A charger's plastic housing has an opening in each side wall, one behind a clear meter window and one behind a door frame. Each of these has a flange that must be sealed to the wall. One seal design serves both, so we need 40,000 a year, two for each charger.

Positions are from the opening's centre, x across and y up:
- The opening is 62 mm wide and 78 mm high, with 4 mm corners.
- The flanges cover at least 72 × 114 mm, with 8 mm corners.
- Four round bosses on the flange, 7.6 mm thick, stand at (±27, ±49) mm. They rest on the wall and hold the flange 3.6 mm away from it.
- M3 screws come from inside, through holes in the wall, into these bosses. Water could also enter by those holes.

The screws are small and the flanges are plastic, so keep the closing force low. Rain and dust to IP54, −35 to +55 °C.

There are five ways in for water at each side: the opening itself and four screw holes. One piece of foam closes them all.

It is a band 5 mm wide round the opening, with an ear at each corner. The ears are 17 mm wide and reach out to the flange's 114 mm height. Each has an 8.5 mm hole that clears the 7.6 mm boss, with at least 3.7 mm of foam round it. Between the ears the foam is left out. That saves about 2 × 38 × 13 mm = 10 cm² that the M3 screws would otherwise have to squeeze, and nothing there needs sealing.

The bosses set the gap at 3.6 mm. Foam 5 mm thick is squeezed by 28 % in it, whatever the screws' torque.

Closed-cell EPDM is soft, weatherproof and usable in frost. It is bought with an adhesive face, so the seal stays on the wall while the flange is offered up. A steel-rule die cuts the whole shape at once.

CAD program (OpenSCAD, mm):

```openscad
// Side gasket. Its four ears seal round the screws.

$fn = 96;
eps = 0.01;

function corners(dx, dy, y = 0) =
    [for (sy = [-1, 1], sx = [-1, 1]) [sx * dx, y + sy * dy]];

POLE = 18;
POLE_SCREW_Y = 35;
POLES = [for (k = [0:3]) (k - 1.5) * POLE];
SIDE_OPENING_R = 4;
SIDE_OPENING = [2 * (POLES[3] + SIDE_OPENING_R), 2 * (POLE_SCREW_Y + SIDE_OPENING_R)];
SIDE_SCREWS = corners(27, 49);
SIDE_BOSS = 7.6;
SIDE_FLANGE = [72, 114];
SIDE_FOAM_W = 5;
SIDE_FOAM_T = 5;
SIDE_FOAM_EAR = 17;
SIDE_FOAM_INNER_R = 3;
DOOR_R = 8;

module rounded(size, radius) {
    offset(r = radius)
        square([size[0] - 2 * radius, size[1] - 2 * radius], center = true);
}

// The frame's band and the two columns that end in the ears.
module blank() {
    square([SIDE_FLANGE[0], SIDE_OPENING[1] + 2 * SIDE_FOAM_W], center = true);
    for (side = [-1, 1])
        translate([side * (SIDE_FLANGE[0] - SIDE_FOAM_EAR) / 2, 0])
            square([SIDE_FOAM_EAR, SIDE_FLANGE[1]], center = true);
}

module outline() {
    // Inner corners, where the ears meet the band
    offset(r = -SIDE_FOAM_INNER_R) offset(delta = SIDE_FOAM_INNER_R)
        // Outer corners of the ears
        offset(r = DOOR_R) offset(delta = -DOOR_R)
            blank();
}

difference() {
    linear_extrude(SIDE_FOAM_T)
        outline();

    translate([0, 0, -eps])
        linear_extrude(SIDE_FOAM_T + 2 * eps)
            rounded(SIDE_OPENING, SIDE_OPENING_R);

    for (at = SIDE_SCREWS)
        translate([at[0], at[1], -eps])
            cylinder(d = SIDE_BOSS + 0.9, h = SIDE_FOAM_T + 2 * eps);
}
```
